Two hooks carry the parcel box under our delivery hexacopter, one at the front and one at the rear, so 100 a year.

The datum is the hook's pivot, with u toward the box's wall and v up. It turns on a 2.95 mm pin in a fork with a 4.5 mm gap. A link pushes it through a second 2.95 mm pin at u = 6, v = -20.5.

It reaches through a slot in the card lid, which lies at v = -36 to -37.5. The slot runs from u = -48.5 to 3.5. Inside the box, a plywood strip from u = -2 to 10 has a notch 30 mm wide, and the hook lifts on the notch's roof at v = -46. The wall is at u = 10. To open, the hook swings 52° away from the wall, within the slot.

It carries 40 N in flight, and 155 N once when a parachute opens. A box that hangs slightly low must still be caught.

The load should not try to open the latch, so the lifting face lies straight under the pivot. The strip bears on it between u = -2 and 1.5, which keeps any turning moment small.

From there the toe slopes down by 3 mm to u = 9, which is 1 mm short of the wall. A box that hangs low meets this ramp first and is drawn up as the hook closes.

The stem is set back to u = -4 to -12, so it passes the plywood with 2 mm to spare. That offset bends it: 155 N × 9.5 mm on a section 8 × 4 mm gives 35 MPa, plus 5 MPa of pull, which is little for 7075-T6.

A flat lever suits laser cutting, with both pin holes reamed in a jig afterwards. Plate of 4 mm leaves 0.25 mm on each side in the fork. The corners below the pivot are rounded to 1.4 mm so that they do not tear card.

The part in CadQuery (millimetres):

```python
"""Hook."""

import cadquery as cq

EYE_R = 4.5
LEVER_T = 4
PIN_HOLE = 3
HOOK_PIN = (6, -20.5)
HOOK_TOE = -46
TOE_RAMP = 3
HOOK_OUTLINE = [(-4, 0), (-12, -32), (-12, HOOK_TOE - 4), (-5, HOOK_TOE - 8), (9, HOOK_TOE - TOE_RAMP - 2.5), (9, HOOK_TOE - TOE_RAMP), (1.5, HOOK_TOE),
                (-4, HOOK_TOE), (-4, -32), (10.5, -24), (10.5, -18), (4, 0)]

eye = cq.Workplane("XY").circle(EYE_R).extrude(LEVER_T)

hook = (
    cq.Workplane("XY")
    .polyline(HOOK_OUTLINE).close()
    .extrude(LEVER_T)
    .edges("|Z").filter(lambda e: e.Center().y < -1)
    .fillet(1.4)
    .union(eye)
    .faces(">Z").workplane(origin=(0, 0, 0))
    .pushPoints([(0, 0), HOOK_PIN])
    .hole(PIN_HOLE)
)

result = hook
```
